Design the shaft that takes drive from a belt pulley at the back of a robot's elbow to the reducer at its front. Cables run through the middle in a 17 mm tube, which turns at a different speed and mustn't be touched.

Datum: the front face of the rear plate; forward is plus. That plate holds a ball bearing, 25 × 37 × 7 mm, from -7 to 0, against a lip at its back; the shaft is bonded into it. Behind the plate, a pulley is held on the shaft by set screws; its 25 mm bore runs from -8.5 to -21, where a bearing for the tube begins. At the front, the reducer's input is a plain tube, 25 mm outside and 19 inside, which begins at +103. Its housing begins at +121, and a 46 mm hole surrounds the input before that.

A motor lies alongside from 0 to +101. Its flank may come within 17.8 mm of the axis up to +83, and 20.8 mm beyond. Peak torque 0.9 N m, up to 2,400 rpm; 300 a year.

Two sizes are given at once: 25 mm outside at the bearing and the pulley, and a bore that clears a 17 mm tube. A 19 mm bore leaves 1 mm all round the tube and matches the reducer's own, so the way through has no step. The 3 mm wall is ample: at 0.9 N m the shear is under 1 MPa.

The shaft is turned from C45 steel, because the pulley's set screws bite into it.

From +0.5 forward it is 28 mm across, which makes a shoulder just ahead of the bearing and still leaves 3.8 mm to the motor at its closest. The front end widens to 33 mm, with a 25 mm socket, 14 mm deep, over the reducer's input. Two M4 set screws, 90° apart, hold it there. The socket ends 4 mm before the reducer's housing.

The shoulder stands 0.5 mm clear of the bearing, because the socket's floor already meets the reducer's input at +103. With ±0.1 mm each on the shaft, the elbow's housing and the input, a shaft whose shoulder met the bearing at 0 could come out 0.3 mm too long, and the plate's screws would then press it against the bearing and the reducer's input. With the gap, at least 0.2 mm is left; the bond holds the bearing's ring.

The model, in CadQuery:

```python
"""Hollow shaft. It lies along z, forward plus; the datum, the rear plate's front face, is at z = -57."""

import cadquery as cq

BOND = 0.03
EDGE = 0.3  # chamfer on the corners that stand out

BEARING_4 = (25, 37, 7)
BULKHEAD_FACES = (-65, -57)
SHAFT_4_END, SHAFT_4_BORE, INPUT_4 = -77.5, 19, (25, 46)
SHOULDER_4 = BULKHEAD_FACES[1] + 0.5  # clear of the bearing, so that tolerances can't jam the shaft against the reducer's input

journal = (BEARING_4[0] - BOND) / 2
body = (BEARING_4[0] + 3) / 2
collar = 33 / 2
bore = SHAFT_4_BORE / 2
socket = INPUT_4[0] / 2
collar_start, front = INPUT_4[1] - 4, INPUT_4[1] + 14

# (radius, z), up the outside and back down the inside
half_section = [
    (journal - EDGE, SHAFT_4_END),
    (journal, SHAFT_4_END + EDGE),
    (journal, SHOULDER_4),
    (body - EDGE, SHOULDER_4),
    (body, SHOULDER_4 + EDGE),
    (body, collar_start),
    (collar - EDGE, collar_start),
    (collar, collar_start + EDGE),
    (collar, front - EDGE),
    (collar - EDGE, front),
    (socket + EDGE, front),
    (socket, front - EDGE),
    (socket, INPUT_4[1]),
    (bore + EDGE, INPUT_4[1]),
    (bore, INPUT_4[1] - EDGE),
    (bore, SHAFT_4_END + EDGE),
    (bore + EDGE, SHAFT_4_END),
]

result = cq.Workplane("XZ").polyline(half_section).close().revolve(360, (0, 0, 0), (0, 1, 0))

# M4 clamping screws through the collar, towards +y and -x
for plane in ("XZ", "YZ"):
    screw = cq.Workplane(plane, origin=(0, 0, INPUT_4[1] + 7)).circle(4 / 2).extrude(-collar - 1)
    result = result.cut(screw)
```
